A 60 kg walking robot needs a foot, 120 a year, that can bear its whole 589 N at any edge on indoor floors. With the origin on the floor under the ankle's centre (x sideways, y back, z up), two ankle brackets stand on it at z = 24, the front one with M5 threads 10 mm deep at x = ±12, y = -18 and -34, the rear one at x = ±11, y = 29.5 and 42.5; a rubber sole 8 mm thick is bonded underneath, and users want M4 points to fasten a shoe. The ankle can hold 42 N m sideways for as long as it likes and 220 N m fore and aft for moments.

The ankle's torque limits how far the edges may lie from it. At 66 mm to each side the full weight asks 589 × 0.066 = 39 N m, inside the steady 42. The toe reaches 162 mm forward: 95 N m, well inside 220. With 88 mm behind the ankle, the foot is 250 × 132 mm.

Between sole and brackets there are 16 mm. I mill a tray from 6061 plate with a 3 mm floor, a rim and ribs, open on top. With the weight on the toe's tip, the section 50 mm ahead of the ankle sees 66 N m over about 1,730 mm³, or 38 MPa, so a stronger alloy would gain nothing.

The bracket screws go in from below. Their heads sit in counterbores 7 mm deep and clamp 9 mm of metal. Eight Ø9 bosses with M4 threads take a shoe. The top slopes down toward the toe, where the load's lever is short.

CAD program (CadQuery, mm):

```python
"""Foot. A waisted tray with ribs, and bosses for a shoe."""

import cadquery as cq

CLEARANCE = {2: 2.4, 2.5: 2.9, 3: 3.4, 4: 4.5, 5: 5.5, 6: 6.6}
COUNTERBORE = {2: 4.3, 2.5: 5.1, 3: 6.1, 4: 7.6, 5: 9.2, 6: 10.8}


def four(u, v, centre=(0, 0)):
    """The corners of a centred rectangle."""
    return [(centre[0] + a * u, centre[1] + b * v) for a in (1, -1) for b in (1, -1)]


def both(*half):
    """Points or corners on the + side, followed by their mirror images in reverse."""
    return [*half, *((-p[0], *p[1:]) for p in reversed(half))]


SOLE, FOOT_FLOOR, FOOT_TOP, TOE_TOP = 8, 11, 24, 15
FOOT_OUTLINE = [(24, -162, 3), (54, -134, 30), (61, -92, 60), (50, -44, 60), (53, -8, 40), (68, 28, 25), (52, 70, 40), (16, 88, 20)]
FOOT_POCKETS = [[(22, 17), (55, 17), (59, 30), (54, 44), (46, 50), (45, 62), (36, 68), (22, 76)], [(22, 11), (53, 11), (46, -8), (44, -33), (22, -33)],
                [(9, -46), (44, -46), (53, -95), (9, -95)], [(12, -101), (53, -101), (48, -131), (22, -154), (12, -154)]]
FOOT_BOSSES = both((37, 34), (34, -8), (34, -72), (32, -120))
TOE_PAD, RIM_HOLES = [(12, -126), (20, -126), (20, -111), (12, -111)], both((40, 12.5), (51, 13.5))
TOE_BRACKET_SCREWS, HEEL_BRACKET_SCREWS = four(12, 8, (0, -26)), four(11, 6.5, (0, 36))


def outline(*corners):
    """A polygon. A corner's third number is its radius."""
    sketch = cq.Sketch().face(cq.Wire.makePolygon([(x, y, 0) for x, y, _ in corners], close=True))
    for x, y, radius in corners:
        sketch = sketch.vertices(cq.selectors.NearestToPointSelector((x, y, 0))).fillet(radius).reset()
    return sketch


def level(z):
    return cq.Workplane("XY", origin=(0, 0, z))


def discs(d, points, a, b):
    """Upright cylinders from a to b."""
    return level(a).pushPoints(points).circle(d / 2).extrude(b - a)


foot = level(SOLE).placeSketch(outline(*both(*FOOT_OUTLINE))).extrude(FOOT_TOP - SOLE)

*others, toe = FOOT_POCKETS
for corners, floor in (*((p, FOOT_FLOOR) for p in others), (toe + TOE_PAD, FOOT_FLOOR), (toe, FOOT_FLOOR + 3)):
    pocket = level(floor).polyline(corners).close().extrude(FOOT_TOP - floor).edges("|Z").fillet(3.3)
    foot = foot.cut(pocket).cut(pocket.mirror("YZ"))

depth = FOOT_TOP - FOOT_FLOOR
foot = (
    foot.cut(level(FOOT_FLOOR).center(0, -127).slot2D(42 + 9, 9, 90).extrude(depth))
    .cut(level(FOOT_FLOOR).center(0, 68).rect(28, 24).extrude(depth).edges("|Z").fillet(4))
    .cut(level(FOOT_FLOOR).center(0, 6).rect(24, 30).extrude(depth).edges("|Z").fillet(4))
    .union(discs(9, FOOT_BOSSES, FOOT_FLOOR, FOOT_FLOOR + 7))
)

toe_slope = (
    cq.Workplane("YZ")
    .polyline([(-170, TOE_TOP - 1), (-80, FOOT_TOP), (-80, 30), (-170, 30)])
    .close()
    .extrude(70, both=True)
)
foot = foot.cut(toe_slope).cut(discs(4, FOOT_BOSSES, SOLE, FOOT_TOP))

for (x, z), floor in zip(RIM_HOLES, (-143, -131, -131, -143)):
    foot = foot.cut(cq.Workplane("XZ", origin=(x, -170, z)).circle(2.2 / 2).extrude(-(floor + 170)))

# Holes for cap screws whose heads bear at the level head.
screws, head = TOE_BRACKET_SCREWS + HEEL_BRACKET_SCREWS, FOOT_TOP - 9
foot = foot.cut(discs(CLEARANCE[5], screws, head, FOOT_TOP)).cut(discs(COUNTERBORE[5], screws, SOLE, head))

result = foot
```
